A drone motor's stator is a bonded stack of these sheets, 11.9 mm high, inside a ring of 28 turning magnets.

Requirements:
- Magnets' inner radius: 32.385 mm. Keep the air gap under 0.5 mm.
- Bore: slides onto a seat 44.94 mm across and is glued. The seat has one slot, 3.2 mm wide and at least 1.5 mm deep, to set the stack's angle.
- Winding: 24 coils, one to a tooth, of wire 0.89 mm over its enamel. Each coil builds up 1.68 mm on each side of its tooth, from 26 to 30.6 mm from the axis.
- The slots are lined with 0.2 mm of insulation.
- Speed 6,500 rpm, so the field alternates at about 1.5 kHz.
- Peak torque on the stack: 2.2 N m.
- 40,800 sheets a year, for 1,200 stacks.

Over forty thousand identical sheets a year justify a progressive die: pilots, slots, bore, then blank. The sheet is M270-35A, 0.35 mm thick, 34 to a stack. Thinner sheet would lose less at 1.5 kHz, but it needs more strokes and more handling for the same height; I accept the warmer iron.

The coils set the tooth. At 26 mm from the axis, half of a 15 degree pitch is 26 × tan 7.5° = 3.42 mm. Insulation and coil take 1.88 mm of it, so a tooth 3 mm wide, 1.5 to a side, just fits with 0.04 mm over. The slots end at radius 25.6 mm, which leaves a 3.1 mm yoke outside the 45 mm bore.

Shoes 1 mm thick hold the coils in. Their 2 mm mouths let the lined slot take the wire. The outside is 64 mm, for a gap of 0.385 mm. A 3 mm key stands 1 mm into the bore and sets every sheet at the same angle.

CAD program (FreeCAD, mm):

```python
"""Stator lamination."""

import math

import FreeCAD as App
import Part
from FreeCAD import Vector

STATOR_D = 64
STATOR_BORE = 45
SHEET = 0.35
SLOTS, YOKE_R, TOOTH_W, SHOE_R, SLOT_MOUTH = 24, 25.6, 3, 31, 2
KEY_W, KEY_DEPTH = 3, 1  # clocks the stack on its carrier

Z = Vector(0, 0, 1)


def round_corners(prism, radius):
    upright = [e for e in prism.Edges if e.BoundBox.ZLength > SHEET / 2]
    return prism.makeFillet(radius, upright)


def stator_slot():
    """One slot, centred on +x, with parallel-sided teeth on either side."""

    def corner(radius, side):
        angle = side * (math.pi / SLOTS - math.asin(TOOTH_W / 2 / radius))
        return Vector(radius * math.cos(angle), radius * math.sin(angle), 0)

    a, b = corner(YOKE_R, -1), corner(SHOE_R, -1)
    c, d = corner(SHOE_R, 1), corner(YOKE_R, 1)
    outline = Part.Wire([
        Part.LineSegment(a, b).toShape(),
        Part.Arc(b, Vector(SHOE_R, 0, 0), c).toShape(),
        Part.LineSegment(c, d).toShape(),
        Part.Arc(d, Vector(YOKE_R, 0, 0), a).toShape(),
    ])
    window = round_corners(Part.Face(outline).extrude(Vector(0, 0, SHEET)), 0.3)
    mouth = Part.makeBox(4, SLOT_MOUTH, SHEET, Vector(SHOE_R - 2, -SLOT_MOUTH / 2, 0))
    return window.fuse(mouth).removeSplitter()


# the seam of the rim falls in a slot mouth, that of the bore under the key
disc = Part.makeCylinder(STATOR_D / 2, SHEET).rotated(Vector(), Z, 180 / SLOTS)
bore = Part.makeCylinder(STATOR_BORE / 2, SHEET).rotated(Vector(), Z, -90)

slot = stator_slot()
slots = [slot.rotated(Vector(), Z, (i + 0.5) * 360 / SLOTS) for i in range(SLOTS)]

key = Part.makeBox(KEY_W, 2 * KEY_DEPTH, SHEET,
                   Vector(-KEY_W / 2, -STATOR_BORE / 2 - KEY_DEPTH, 0))
key = round_corners(key, 0.3)

lamination = disc.cut(bore).cut(slots).fuse(key).removeSplitter()

result = lamination
Part.show(result)
```
